This pulley takes torque from a reach shaft and drives the elbow belt of a vacuum wafer arm. Heights count from the arm's underside, on the shoulder axis.

The shaft ends in a flat nose, 27 mm across, at z 15, with two 5 mm holes at 9 mm radius, 150 degrees apart, and an M6 thread in its middle. Two 30 x 42 x 7 bearings lie at z 21 to 35 in a fixed boss, 49 mm outside and 36.5 high. The belt is HTD 5M, 30 mm wide, middle at z 28; the pulley needs 42 teeth and guides the belt's lower edge. Floor at z 11, cover at z 44.

An M6 x 20 screw, threaded over its last 7 mm and with a 10 mm head, draws the pulley to the nose. It is turned from above and must not fall out when the arm is off. Torque 28 N m, belt pull 1 kN. Make 150 a year.

The belt's middle and the bearings' middle are both at z 28, so the pulley has to be a bell over the boss, with a stem down through the bearings. Then the 1 kN pull falls evenly on both bearings.

It is turned from 6061, the teeth are milled, and the bell is milled out round the stem. The bell's 52 mm bore clears the boss by 1.5 mm and leaves 4.7 mm under the tooth gaps. A 6 mm web joins bell and stem. The 69.5 mm rim guides the belt from below.

The stem is 29.98 mm, a sliding fit, so it can settle on the nose. Two 5 mm pins, 2 x 9 x sin 75° = 17.4 mm apart, carry the torque: 28 / 0.0174 = 1.61 kN each, or 34 MPa in holes 10 mm deep, on the 4.7 mm of width that a flat leaves each pin. Their uneven spacing allows one position only. In blind holes, the air shut in behind the pins would leak into the vacuum for a long time, so a 3 mm vent runs on from each hole to the pulley's top. Before the pins are pressed in, each gets a flat 0.3 mm deep along its whole length, turned towards the screw. Air from under the pin, in the nose, rises along the flat to the vent. Without the vent, the flat would only join two blind holes, shut in by the stem's face on the nose.

The screw's hole has 4 mm of M6 thread above an 8 mm relief. The screw's 7 mm of thread runs free in the relief before it enters the nose, and cannot drop out past the pulley's own thread.

The part in CadQuery (millimetres):

```python
"""Shoulder pulley. Its z = 0 is the underside of the rim, 11.5 mm above the arm's underside."""

import math
import cadquery as cq

CLEARANCE = {3: 3.4, 4: 4.5, 5: 5.5, 6: 6.6}  # ISO 273 medium
COUNTERBORE = {4: 8, 5: 10, 6: 11}
SLIP = 0.04
GRIP = 0.02
DRILL_POINT = 0.3  # of a 118 degree drill, times its diameter
BELT_PITCH = 5
BELT_LAND = 0.57
UPPER_BELT = 30
BELT_PLAY = 0.5
GROOVE_RADIUS, GROOVE_DEPTH = 1.5, 2.1  # the teeth's edges are broken as they are cut and drawn sharp
B6806 = (30, 42, 7)


def polar(radius, angle):
    return radius * math.cos(math.radians(angle)), radius * math.sin(math.radians(angle))


def pitch_radius(teeth):
    return teeth * BELT_PITCH / (2 * math.pi)


def over_teeth(teeth):
    return round(2 * (pitch_radius(teeth) - BELT_LAND), 2)


def groove_centre(teeth):
    return over_teeth(teeth) / 2 - GROOVE_DEPTH + GROOVE_RADIUS


def level(z):
    return cq.Workplane("XY", origin=(0, 0, z))


ARM_SEAT_Z = 69
SHAFT_TOP = ARM_SEAT_Z + 9
NOSE_LENGTH = 6
DRIVE_PINS = [polar(9, angle) for angle in (0, 150)]  # unevenly spaced, so that the arm goes on one way only
BIG_TEETH = 42
POST_FLANGE = (34, 5)
POST_COLLAR = (15, 1.5)
POST_FOOT = POST_FLANGE[1] + POST_COLLAR[1]
ELBOW_POST_Z = 6
SLEEVE_Z = ELBOW_POST_Z + POST_FOOT
UPPER_FACE = UPPER_BELT + 2 * BELT_PLAY
BIG_RIM = (69.5, 1)
SHOULDER_BEARING_Z = 21
SHOULDER_BOSS = 49
SHOULDER_LIP = (38, 1.5)
SHOULDER_FLOAT = 0.4
SHOULDER_SEAT_TOP = SHOULDER_BEARING_Z + 2 * B6806[2]
BOSS_TOP = SHOULDER_SEAT_TOP + SHOULDER_LIP[1]
SHOULDER_PULLEY_Z, STEM_Z = SLEEVE_Z - BIG_RIM[1], SHAFT_TOP + NOSE_LENGTH - ARM_SEAT_Z
LENGTH = BIG_RIM[1] + UPPER_FACE
EDGE, STEM_EDGE = 0.3, 0.5
BELL_D, BELL_DEPTH, STEM_D, STEM_COLLAR = SHOULDER_BOSS + 3, BOSS_TOP + 1 - SHOULDER_PULLEY_Z, B6806[0] - SLIP / 2, 33
STEM_START, STEM_END = STEM_Z - SHOULDER_PULLEY_Z, SHOULDER_SEAT_TOP + SHOULDER_FLOAT - SHOULDER_PULLEY_Z
DRAW_THREAD = 6
DRAW_GRIP = 12
DRAW_RELIEF = 8
PIN_D, PIN_PILOT, PIN_DEPTH = 5 - GRIP, 4.9, 10
PIN_VENT = 3

rim_r, teeth_r = BIG_RIM[0] / 2, over_teeth(BIG_TEETH) / 2

# The toothed rim, hollowed from below
pulley = (
    cq.Workplane("XZ")
    .polyline([
        (0, 0),
        (rim_r - EDGE, 0),
        (rim_r, EDGE),
        (rim_r, BIG_RIM[1] - EDGE),
        (rim_r - EDGE, BIG_RIM[1]),
        (teeth_r, BIG_RIM[1]),
        (teeth_r, LENGTH - EDGE),
        (teeth_r - EDGE, LENGTH),
        (0, LENGTH),
    ])
    .close()
    .revolve(360, (0, 0), (0, 1))
    # The gaps between the pulley's teeth; the first lies on +x.
    .copyWorkplane(level(LENGTH))
    .polarArray(groove_centre(BIG_TEETH) + 0.5, 0, 360, BIG_TEETH)
    .slot2D(1 + 2 * GROOVE_RADIUS, 2 * GROOVE_RADIUS)
    .cutBlind(-UPPER_FACE)
    .copyWorkplane(level(0))
    .circle(BELL_D / 2)
    .cutBlind(BELL_DEPTH)
)

# The stem and its collar
stem = (
    level(STEM_START)
    .circle(STEM_D / 2)
    .extrude(BELL_DEPTH - STEM_START + 1)
    .faces("<Z")
    .edges()
    .chamfer(STEM_EDGE)
)
collar = level(STEM_END).circle(STEM_COLLAR / 2).extrude(BELL_DEPTH - STEM_END)
pulley = pulley.union(stem).union(collar)

# The draw screw's thread, with its relief below and the counterbore above
pulley = (
    pulley
    .copyWorkplane(level(LENGTH))
    .circle(COUNTERBORE[6] / 2)
    .cutBlind(STEM_START + DRAW_GRIP - LENGTH)
    .copyWorkplane(level(STEM_START))
    .circle(CLEARANCE[6] / 2)
    .cutBlind(DRAW_RELIEF)
    .copyWorkplane(level(STEM_START))
    .circle(DRAW_THREAD / 2)
    .cutBlind(DRAW_GRIP + 1)
)

# The drive pins' reamed holes
pin_hole = (
    cq.Workplane("XZ")
    .polyline([
        (0, 0),
        (PIN_D / 2, 0),
        (PIN_D / 2, PIN_DEPTH),
        (PIN_PILOT / 2, PIN_DEPTH),
        (PIN_PILOT / 2, PIN_DEPTH + 1),
        (0, PIN_DEPTH + 1 + DRILL_POINT * PIN_PILOT),
    ])
    .close()
    .revolve(360, (0, 0), (0, 1))
)
for x, y in DRIVE_PINS:
    pulley = pulley.cut(pin_hole.translate((x, y, STEM_START)))

# The vents let out the air behind the pins and, along a flat on each pin, the air under it in the nose.
vents = level(STEM_START - 1).pushPoints(DRIVE_PINS).circle(PIN_VENT / 2).extrude(LENGTH - STEM_START + 2)
pulley = pulley.cut(vents)

result = pulley
```
